Two drives form a humanoid's waist, and this part joins them. The lower one turns about an upright axis; its output face is the datum, with a 26 mm pilot, six M6 threads on a 48 mm circle and, on the same circle, a 3 mm dowel that stands 2 mm high. The upper drive's axis runs fore and aft, 72 mm above that face. Its flange sits against a surface 44 mm behind the upright axis, with an 85 mm spigot and eight M5 threads on 98 mm. From there the drive reaches 89 mm forward with its cap's screw heads, over the lower one: 110 mm across for the first 24 mm, then at most 99. The trunk's plate turns on its output, 14 mm behind the same surface. Cables come up through the upright axis. The part carries a 42 kg trunk and 30 kg of payload, with 250 N m of bending when the load is held out, and up to 229 N m from either drive. 50 a year.

An L-shaped bracket is weakest in its corner, and here the upper drive hangs right over the foot: its flange comes down to 17 mm above the datum. There is no room for a rib in the middle, so the stiffness has to come from the sides.

The foot is hollowed to a radius of 60 mm about the upper axis. That leaves 12 mm under the drive, while the flanks rise to 31 mm on both sides as gussets. They run into the upright with a 4 mm fillet. I estimate 135 MPa in that corner at 250 N m, still to be tested, and 7075 has ample strength for it.

The M6 heads bear 10 mm above the datum and end at 16 mm, 1 mm below the flange. The upright is 12 mm thick and 116 mm round, and its screws are sunk from behind. It is milled from a block.

The model, in CadQuery:

```python
"""Waist bracket. It is drawn at its height in the robot: the lower drive's output face lies at z = 1041, the upright axis is z, and the front is toward -y."""

import math
import cadquery as cq

WAIST_YAW_Z = 1041
WAIST_ROLL_Y, WAIST_ROLL_Z = 58, 1113
CLEAR = {5: 5.5, 6: 6.6}
HEAD = {5: 8.5, 6: 10}
LEAD = 0.5  # lead-in of seats and spigots


def belt(plane, circles):
    """The outline that runs anticlockwise round circles (u, v, radius). It passes inside those of negative radius."""
    ways = [math.atan2(b[1] - a[1], b[0] - a[0]) - math.acos((a[2] - b[2]) / math.dist(a[:2], b[:2])) for a, b in zip(circles, circles[1:] + circles[:1])]
    outline = plane
    for k, ((u, v, radius), first, last) in enumerate(zip(circles, ways[-1:] + ways[:-1], ways)):
        turn = (last - first) % math.tau if radius > 0 else -((first - last) % math.tau)
        start, middle, end = [(u + radius * math.cos(first + turn * t), v + radius * math.sin(first + turn * t)) for t in (0, 0.5, 1)]
        outline = outline.lineTo(*start) if k else outline.moveTo(*start)
        if radius:
            outline = outline.threePointArc(middle, end)
    return outline.close()


FLANGE_Z = -14
PILOT = 2

# the size 25 drive
GEAR = 85  # diameter of circular spline, stator and the output bearing's nose
MOUNT = (8, 98, 5)  # patterns are (count, circle, thread)
OUTPUT = (6, 48, 6)
DISC = 72
PILOT_BORE = 26
DOWEL = 3

WAIST_BASE = 10  # under the screws' heads
WAIST_CRADLE = (60, 48, 1072)  # radius about the roll axis, half width and top
CORNER_FILLET = 4  # inside the brackets that carry the trunk and the arms
WAIST_RING_Y = (WAIST_ROLL_Y + FLANGE_Z, WAIST_ROLL_Y - 2)

(front, back), (radius, half, top) = WAIST_RING_Y, WAIST_CRADLE

# The front outline, trimmed to the outline seen from above
plan = belt(
    cq.Workplane("XY", origin=(0, 0, WAIST_YAW_Z)),
    [(0, 0, DISC / 2), (radius, front - 8, 0), (radius, back, 0), (-radius, back, 0), (-radius, front - 8, 0)],
).extrude(WAIST_ROLL_Z + radius - WAIST_YAW_Z)
bracket = (
    belt(cq.Workplane("XZ", origin=(0, back, 0)), [(half, WAIST_YAW_Z, 0), (0, WAIST_ROLL_Z, 58), (-half, WAIST_YAW_Z, 0)])
    .extrude(back + radius)
    .intersect(plan)
)

# Hollows the bracket's foot round the drive that lies over it. The flanks that stay are its gussets, and run into the upright's face with a fillet.
brow = CORNER_FILLET / 2
x = math.sqrt((radius + brow + 0.05) ** 2 - (WAIST_ROLL_Z - top + brow) ** 2)
wide, sky = radius + 30, WAIST_ROLL_Z + radius + 30
room = (
    belt(
        cq.Workplane("XZ", origin=(0, front, 0)),
        [(-wide, top + 6, 6), (-x, top - brow, -brow), (0, WAIST_ROLL_Z, radius), (x, top - brow, -brow), (wide, top + 6, 6), (wide, sky, 6), (-wide, sky, 6)],
    )
    .extrude(front + radius)
    .faces(">Y")
    .edges()
    .fillet(CORNER_FILLET)
)
bracket = bracket.cut(room)

# What a link needs where it sits on a drive's output: the pilot's bore, the dowel's holes and the screw holes.
count, circle, thread = OUTPUT
above = cq.Workplane("XY", origin=(0, 0, top))
below = cq.Workplane("XY", origin=(0, 0, WAIST_YAW_Z))
bracket = (
    bracket.copyWorkplane(above)
    .hole(PILOT_BORE)
    .edges(cq.selectors.NearestToPointSelector((0, 0, WAIST_YAW_Z)))
    .chamfer(LEAD)
)
bracket = (
    bracket.copyWorkplane(below)
    .pushPoints([(circle / 2, 0), (-circle / 2, 0)])
    .circle((DOWEL + 0.1) / 2)
    .cutBlind(PILOT + 1.5)
)
bracket = (
    bracket.copyWorkplane(above)
    .polarArray(circle / 2, 180 / count, 360, count)
    .cboreHole(CLEAR[thread], HEAD[thread] + 1, top - WAIST_YAW_Z - WAIST_BASE)
)

# What a link needs where it holds a drive's flange: a bore for the output bearing's nose and a ring of sunk screws.
count, circle, thread = MOUNT
behind = cq.Workplane("ZX", origin=(0, back, WAIST_ROLL_Z))
bracket = (
    bracket.copyWorkplane(behind)
    .hole(GEAR + 0.04)
    .edges(cq.selectors.NearestToPointSelector((0, front, WAIST_ROLL_Z)))
    .chamfer(LEAD)
)
bracket = (
    bracket.copyWorkplane(behind)
    .polarArray(circle / 2, 180 / count, 360, count)
    .cboreHole(CLEAR[thread], HEAD[thread] + 1, back - front - 6)
)

result = bracket
```
